Three spring-loaded pins lock the two arms and the seat of an exercise bench. Each needs a housing, the same for all three: 60,000 a year.

All lengths run from the mouth, where the pin's nose comes out.
- Pin: nose 10 mm in diameter, standing 7.5 mm out of the mouth; 14 mm collar from 0 to 16 mm; 8 mm stem from there to 50 mm, where a grip is screwed on against the housing's end. It must draw back 10 mm and stop there.
- Spring: 11.6 mm outside, 22 mm long when fitted, between the collar and the housing.
- On the seat the grip has two lugs, 4.3 mm thick and 8 mm long, 4.7 to 9.7 mm from the axis. They must sink in when the pin is locked, and rest on the end after a quarter turn.
- The housing is joined to mild steel and S355 frames.
- An arm puts up to 7.4 kN sideways on the nose, about 4 mm outside the mouth.

Pin and spring both enter from the mouth, so all the bores can be drilled from one end of a bar. Mild steel S235 is chosen because the housing is welded on.

It is 50 mm long, so the grip seats on its end, and 22.2 mm in diameter. Three bores step down:
- 14.3 mm to a depth of 26 mm guides the collar. Its shoulder stops the collar after 26 − 16 = 10 mm of travel.
- 12.5 mm to 38 mm holds the spring and gives it a floor.
- 8.2 mm through the last 12 mm guides the stem.

The wall at the mouth, where the side load enters, is 4 mm.

A slot 4.76 mm wide and 8.5 mm deep is milled across the far end for the lugs. It leaves 3.5 mm of solid floor above the spring. Turned out of the slot, the lugs stand on the end face and hold the pin 8 mm back. The arms do not use the slot, but one part number is cheaper than two.

CAD program (CadQuery, mm):

```python
"""Barrel."""

import cadquery as cq

INCH = 25.4
BARREL_D, BARREL_L, PIN_GUIDE, BARREL_SLOT = 0.875 * INCH, 50, 8.2, (0.1875 * INCH, 8.5)
PIN_COLLAR = 16
PIN_TRAVEL = 10
SPRING_FITTED = 22
BARREL_BORES = [(PIN_GUIDE, BARREL_L), (12.5, PIN_COLLAR + SPRING_FITTED), (0.5625 * INCH, PIN_COLLAR + PIN_TRAVEL)]

part = cq.Workplane("XY").circle(BARREL_D / 2).extrude(BARREL_L)
for d, depth in BARREL_BORES:
    part = part.cut(cq.Workplane("XY").circle(d / 2).extrude(depth))

# takes the seat grip's lugs; turned out of it, the pin stays parked
slot = (
    cq.Workplane("XY", origin=(0, 0, BARREL_L))
    .rect(2 * BARREL_D, BARREL_SLOT[0])
    .extrude(-BARREL_SLOT[1])
)

result = part.cut(slot)
```
